A camping pot is carried by two handles that fold round its wall; design one, and its twin will be the mirror image.

- It turns about an upright axis 49 mm from the pot's axis. The wall's outside radius is 47.5 mm.
- A hinge plate on the wall covers that axis for 27.25 mm above and below mid-height. It leaves a channel of 1.65 mm radius about the axis, open at the top and bottom.
- The handle is put in place before the plate is welded over it, and must not slide out afterwards.
- Folded, it stays within 60 mm of the pot's axis.
- Swung out 165°, it meets its twin, and one hand grips both with three fingers.
- It stays where it is put.
- Its share of the load is 15 N upward at the grip, without a lasting bend, and the hand also keeps the pot level.
- It stands beside flames; 30,000 a year.

The channel suggests wire. Titanium, 3 mm thick, leaves 0.15 mm of play and can be bent from coil by CNC with no tooling of its own.

The wire makes a loop with two pivot ends, 18 mm long, turned toward each other under the plate. Their bends stand just beyond the plate's edges and stop the loop from sliding. Both pivot bends go to 92.5°, so the ends lean 2.5° until the plate is on. A lean of 0.5° would move their tips by 0.15 mm, so they would only touch the channel's wall without pressing on it, and the handle would swing loose. With 2° more, the plate holds the ends sprung, and their tips rub in the channel and keep the handle in place.

Both legs bend through 41° to follow the wall when folded. The grip stands about 47 mm from the pivot at most, with 59 mm clear inside the loop for three fingers, and slants by 5°.

Lifting bears on the plate only at the lower bend, so the lower leg takes all 15 N: 15 × 47 = 705 N·mm, over 2.65 mm³, is 266 MPa. Keeping the pot level adds to this, against a yield of 275, so the wire may take a lasting bend and needs a test. The wire's ends are chamfered 0.3 mm.

The part in OpenSCAD (millimetres):

```openscad
// Front handle, folded, before the plate springs its ends. Its pivot is the z axis, with z = 0 at the hinge plate's mid-height; the pot's axis lies at x = -49.

$fn = 96;
BEND_STEP = 2;  // degrees of bend per facet

POT_R = 47.5;
WIRE = 3;
WIRE_CHAMFER = 0.3;
PIVOT_R = POT_R + WIRE / 2;
HANDLE_H = 62;
HANDLE_WRAP = 41;
HANDLE_SLANT = 5;
HANDLE_BEND_R = 3.5;
HANDLE_CORNER_R = 14;
STUB = 18;
STUB_PLAY = 0.15;
STUB_PRELOAD = 2;  // degrees that the ends are bent beyond touching the channel's wall
STUB_LEAN = atan2(STUB_PLAY, STUB) + STUB_PRELOAD;  // the plate holds them sprung, so their tips rub and the handle stays where it is put

// A frame on the wire is [at, heading, toward, roll]; roll adds up the turns, so that the facets run straight along the wire.
function moved(frame, move, part = 1) =
    let (at = frame[0], heading = frame[1], toward = frame[2], roll = frame[3],
         word = move[0], size = move[1] * part, radius = move[2])
    word == "FEED" ? [at + heading * size, heading, toward, roll] :
    word == "TURN" ? [at, heading, toward * cos(size) + cross(heading, toward) * sin(size), roll + size] :
    [at + (heading * sin(size) + toward * (1 - cos(size))) * radius,
     heading * cos(size) + toward * sin(size),
     toward * cos(size) - heading * sin(size),
     roll];

// Centre line of a bent wire: ["FEED", length], ["TURN", degrees] and ["BEND", degrees, radius].
function wire_path(frame, moves, i = 0) =
    i == len(moves) ? [] :
    let (move = moves[i],
         steps = move[0] == "TURN" ? 0 : move[0] == "FEED" ? 1 : ceil(move[1] / BEND_STEP))
    concat(
        steps == 0 ? [] : [for (k = [1:steps]) moved(frame, move, k / steps)],
        wire_path(moved(frame, move), moves, i + 1)
    );

function ring(frame, r) =
    let (side = cross(frame[1], frame[2]))
    [for (i = [0:$fn - 1])
        let (a = 360 * i / $fn - frame[3])
        frame[0] + (frame[2] * cos(a) + side * sin(a)) * r];

module bent_wire(d, start, moves, chamfer) {
    path = wire_path(start, moves);
    last = len(path) - 1;
    end = path[last];
    rings = concat(
        [ring(start, d / 2 - chamfer), ring(moved(start, ["FEED", chamfer]), d / 2)],
        [for (i = [0:last - 1]) ring(path[i], d / 2)],
        [ring(moved(end, ["FEED", -chamfer]), d / 2), ring(end, d / 2 - chamfer)]
    );
    n = $fn;
    polyhedron(
        points = [for (r = rings) each r],
        faces = concat(
            [[for (i = [0:n - 1]) i]],
            [for (j = [0:len(rings) - 2], i = [0:n - 1])
                let (k = (i + 1) % n)
                [j * n + i, (j + 1) * n + i, (j + 1) * n + k, j * n + k]],
            [[for (i = [n - 1:-1:0]) (len(rings) - 1) * n + i]]
        ),
        convexity = 6
    );
}

// From the upper pivot end round the loop to the lower one; hand is 1 or -1.
function handle_moves(hand) =
    let (wrap_r = PIVOT_R - HANDLE_BEND_R / tan(HANDLE_WRAP / 2),
         grip = (HANDLE_H - 2 * HANDLE_CORNER_R) / cos(HANDLE_SLANT))
    [["FEED", STUB], ["BEND", 90 + STUB_LEAN, HANDLE_BEND_R], ["TURN", 90 * hand], ["BEND", HANDLE_WRAP, wrap_r],
     ["FEED", grip * sin(HANDLE_SLANT)], ["TURN", -90 * hand], ["BEND", 90 + HANDLE_SLANT, HANDLE_CORNER_R],
     ["FEED", grip], ["BEND", 90 - HANDLE_SLANT, HANDLE_CORNER_R], ["TURN", 90 * hand], ["BEND", HANDLE_WRAP, wrap_r],
     ["TURN", -90 * hand], ["BEND", 90 + STUB_LEAN, HANDLE_BEND_R], ["FEED", STUB]];

function handle_start(hand) =
    let (lean = hand * STUB_LEAN,
         heading = [0, -sin(lean), cos(lean)],
         toward = [0, hand * cos(lean), hand * sin(lean)],
         centre = [0, hand * HANDLE_BEND_R, HANDLE_H / 2 - HANDLE_BEND_R])
    [centre - toward * HANDLE_BEND_R - heading * STUB, heading, toward, 0];

hand = 1;

bent_wire(WIRE, handle_start(hand), handle_moves(hand), WIRE_CHAMFER);
```
